Everything electrical in a display head hangs on this internal frame, clamped between z 4.2 and 5.4 above the head's underside by M2 screws at x ±21.5, y −10.8 and 20 from the picture's centre, in a room 50 mm wide from y −14.3 to 23.5, whose corners are filled above z 5.4 by the head's screw bosses, triangles with 10 mm legs. Below it goes a display 29.2 × 26.2 × 1.5 mm, x −13.1 to 16.1, whose 6.5 mm flex folds up on the right; above it a cell 25 × 30 × 6 mm at y 3.7, a speaker 8 × 15 × 3 mm at (−19.7, 4.5) and a board with its underside at z 13, held by 1.6 × 5 mm screws at x ±15, y −8.5 and 17.5. Speaker sound goes down, and outside sound up to a microphone port at (19.5, 10.5) over 0.7 mm of foam, both through a gasket at z 2.7; floor pins of 1.8 mm stand at (−15, 21.2) and (19.2, −5.6), the frame slides back 0.6 mm on fitting, and 1,000 a year are needed.

One moulding replaces a nest of brackets, and PC-ABS is tough enough for thread-forming screws. A 1.2 mm deck fills the clamped height. Its front edge stops 1.1 mm short of the room, for the 0.6 mm slide and what is left of the gate.

Below, two ribs square up the display. A speaker duct, 5 × 12 mm inside, and a microphone duct reach down to the gasket.

Above, four 3.6 mm posts with 1.3 mm holes carry the board, tall enough to clear the cell. Four ribs 2.5 mm high form a cradle round the cell with 0.3 mm of play. Two more ribs stop the speaker, and a chimney takes the sound up to the foam under the board.

One floor pin gets a round hole and the other a slot along the line between them, so their spacing can vary. A notch in the right edge passes the flex. With 0.75 mm of room on both sides of the flex, it would leave a web of only 0.44 mm beside the pin's slot, too thin for a side that the pin bears on. So its front edge stands at y −3.45, which makes the web 1 mm and still clears the flex by 0.2 mm. All walls are drafted and pull up or down, so two tool halves do.

The part in FreeCAD (millimetres):

```python
"""Carrier. Display below the deck; speaker, cell and board above it; z = 0 under the deck."""

import math
import FreeCAD as App
import Part
from FreeCAD import Vector

HEAD_W = 53
REAR_Y = 25
CORNER_R = 5
WALL = 1.5
SEAT_Z = 5.4  # faces of the corner bosses
AXIS_Y = -18
BARREL_D = 7.4
PLATE_T, PLATE_PLAY = 2, 0.1
DRAFT = 1
ROOT_R = 0.3
SCREW_HOLE = 2.3
PIN_HOLE = 1.95
PINS = [(-15, 21.2), (19.2, -5.6)]
FOAM_SQUEEZED = 0.7
DISPLAY_W = 26.2
DECK_T, RIB, RIB_H, RIB_L = 1.2, 1.1, 1, 19
SLIDE = 0.6  # the loaded frame is slid back by this much, so that the board's USB socket enters the head's rear wall
VESTIGE = 0.5  # room for the gate's remains on the front edge
POST_D, POST_HOLE = 3.6, 1.3
POSTS = [(x, y) for x in (-15, 15) for y in (-8.5, 17.5)]
SPEAKER_AT = (-19.7, 4.5)
SPEAKER_L = 15
SOUND_W, SOUND_L = 5, 12
MIC_AT = (19.5, 10.5)
MIC_PORT = 1.4
CHIMNEY_D = 3.8
FLEX_NOTCH_X, FLEX_NOTCH_FRONT, FLEX_NOTCH_REAR = 17, -3.45, 4  # the front edge leaves a 1 mm web beside the pin's slot
CELL_Y = 3.7
CELL_W = 25
CELL_L = 30
CRADLE_L, CRADLE_H, CRADLE_PLAY = 16, 2.5, 0.3  # four ribs round the cell
BOARD_Z = 13
BARREL_R = BARREL_D / 2
INNER_X, INNER_Y, INNER_R = HEAD_W / 2 - WALL, REAR_Y - WALL, CORNER_R - WALL
SILL_Y = AXIS_Y + BARREL_R
SCREWS = [(s * (INNER_X - INNER_R), y) for s in (-1, 1) for y in (SILL_Y + INNER_R, INNER_Y - INNER_R)]
DECK_FRONT = SILL_Y + SLIDE + VESTIGE
DECK_Z = SEAT_Z - DECK_T
Z = Vector(0, 0, 1)


def rectangle(at, width, length, corner, z):
    """The outline of a rectangle centred on at, its corners rounded if corner is not 0."""
    x0, x1 = at[0] - width / 2, at[0] + width / 2
    y0, y1 = at[1] - length / 2, at[1] + length / 2
    if corner == 0:
        return Part.makePolygon([Vector(x, y, z) for x, y in ((x0, y0), (x1, y0), (x1, y1), (x0, y1), (x0, y0))])
    r = corner
    return Part.Wire([
        Part.makeLine(Vector(x0 + r, y0, z), Vector(x1 - r, y0, z)),
        Part.makeCircle(r, Vector(x1 - r, y0 + r, z), Z, 270, 360),
        Part.makeLine(Vector(x1, y0 + r, z), Vector(x1, y1 - r, z)),
        Part.makeCircle(r, Vector(x1 - r, y1 - r, z), Z, 0, 90),
        Part.makeLine(Vector(x1 - r, y1, z), Vector(x0 + r, y1, z)),
        Part.makeCircle(r, Vector(x0 + r, y1 - r, z), Z, 90, 180),
        Part.makeLine(Vector(x0, y1 - r, z), Vector(x0, y0 + r, z)),
        Part.makeCircle(r, Vector(x0 + r, y0 + r, z), Z, 180, 270),
    ])


def slot(d, z):
    """The outline of a slot along x, d wide, with SLIDE between the centres of its ends."""
    r, c = d / 2, SLIDE / 2
    return Part.Wire([
        Part.makeLine(Vector(-c, -r, z), Vector(c, -r, z)),
        Part.makeCircle(r, Vector(c, 0, z), Z, -90, 90),
        Part.makeLine(Vector(c, r, z), Vector(-c, r, z)),
        Part.makeCircle(r, Vector(-c, 0, z), Z, 90, 270),
    ])


def drafted(at, width, length, corner, wide, narrow, angle=DRAFT):
    """A moulded feature: the rectangle at height wide, narrowing toward height narrow."""
    inset = abs(narrow - wide) * math.tan(math.radians(angle))
    sections = [
        rectangle(at, width - 2 * i, length - 2 * i, corner - i if corner else 0, z)
        for z, i in sorted([(wide, 0), (narrow, inset)])
    ]
    return Part.makeLoft(sections, True, True)


def cones(d, places, wide, narrow, angle=DRAFT):
    """Round moulded features: d across at height wide, narrowing toward height narrow."""
    height = abs(narrow - wide)
    direction = Vector(0, 0, -1 if narrow < wide else 1)
    end_r = d / 2 - height * math.tan(math.radians(angle))
    return [Part.makeCone(d / 2, end_r, height, Vector(x, y, wide), direction) for x, y in places]


def roots(piece, z, d):
    """The circles, d across, in which bosses meet the face at height z."""
    return [
        e for e in piece.Edges
        if isinstance(e.Curve, Part.Circle)
        and abs(e.CenterOfMass.z - z) < 1e-5
        and abs(2 * e.Curve.Radius - d) < 1e-5
    ]


rear, rim = INNER_Y - PLATE_PLAY, DISPLAY_W / 2
duct, chimney, posts = PLATE_T + FOAM_SQUEEZED - DECK_Z, BOARD_Z - FOAM_SQUEEZED - DECK_Z, BOARD_Z - DECK_Z
(x0, y0), (x1, y1) = PINS

deck = drafted((0, (DECK_FRONT + rear) / 2), 2 * (INNER_X - PLATE_PLAY), rear - DECK_FRONT, INNER_R, 0, DECK_T)

# Below: two ribs square the display up, and the sound ducts reach down to the gasket
ribs = [
    drafted((-rim - RIB / 2, 0), RIB, RIB_L, 0, 0, -RIB_H),
    drafted((2, rim + RIB / 2), RIB_L, RIB, 0, 0, -RIB_H),
]
ducts = [drafted(SPEAKER_AT, SOUND_W + 2 * DECK_T, SOUND_L + 2 * DECK_T, 1 + DECK_T, 0, duct)]
ducts += cones(CHIMNEY_D, [MIC_AT], 0, duct)

# Above: speaker stops, the cell's cradle, microphone chimney and board posts
stops, cradle = [], []
for s in (-1, 1):
    stop_y = SPEAKER_AT[1] + s * (SPEAKER_L + RIB + 2 * PLATE_PLAY) / 2
    stops.append(drafted((SPEAKER_AT[0], stop_y), SOUND_W, RIB, 0, DECK_T, DECK_T + RIB_H))
    side_x = s * (CELL_W + RIB + 2 * CRADLE_PLAY) / 2
    cradle.append(drafted((side_x, CELL_Y), RIB, CRADLE_L, 0, DECK_T, DECK_T + CRADLE_H))
    end_y = CELL_Y + s * (CELL_L + RIB + 2 * CRADLE_PLAY) / 2
    cradle.append(drafted((0, end_y), CRADLE_L, RIB, 0, DECK_T, DECK_T + CRADLE_H))
bosses = cones(CHIMNEY_D, [MIC_AT], DECK_T, chimney) + cones(POST_D, POSTS, DECK_T, posts)

carrier = deck.multiFuse(ribs + ducts + stops + cradle + bosses).removeSplitter()
carrier = carrier.makeFillet(ROOT_R, roots(carrier, DECK_T, POST_D) + roots(carrier, DECK_T, CHIMNEY_D))
post_holes = cones(POST_HOLE, POSTS, posts, 0, DRAFT / 2)

# Screw holes, a hole and a slot for the pins, ways for the flex and the sound
openings = cones(SCREW_HOLE + 2 * PLATE_PLAY, SCREWS, DECK_T, 0)
openings += cones(PIN_HOLE, [PINS[0]], DECK_T, 0)
slot_inset = DECK_T * math.tan(math.radians(DRAFT))
pin_slot = Part.makeLoft([slot(PIN_HOLE - 2 * slot_inset, 0), slot(PIN_HOLE, DECK_T)], True, True)
pin_slot.Placement = App.Placement(
    Vector(x1, y1, 0), App.Rotation(Z, math.degrees(math.atan2(y1 - y0, x1 - x0)))
)
openings.append(pin_slot)
openings.append(drafted(
    (INNER_X, (FLEX_NOTCH_FRONT + FLEX_NOTCH_REAR) / 2),
    2 * (INNER_X - FLEX_NOTCH_X), FLEX_NOTCH_REAR - FLEX_NOTCH_FRONT, 1, DECK_T, 0,
))
passages = [drafted(SPEAKER_AT, SOUND_W, SOUND_L, 1, chimney, duct, DRAFT / 2)]
passages += cones(MIC_PORT, [MIC_AT], chimney, duct, DRAFT / 2)

result = carrier.cut(post_holes + openings + passages).removeSplitter()
Part.show(result)
```
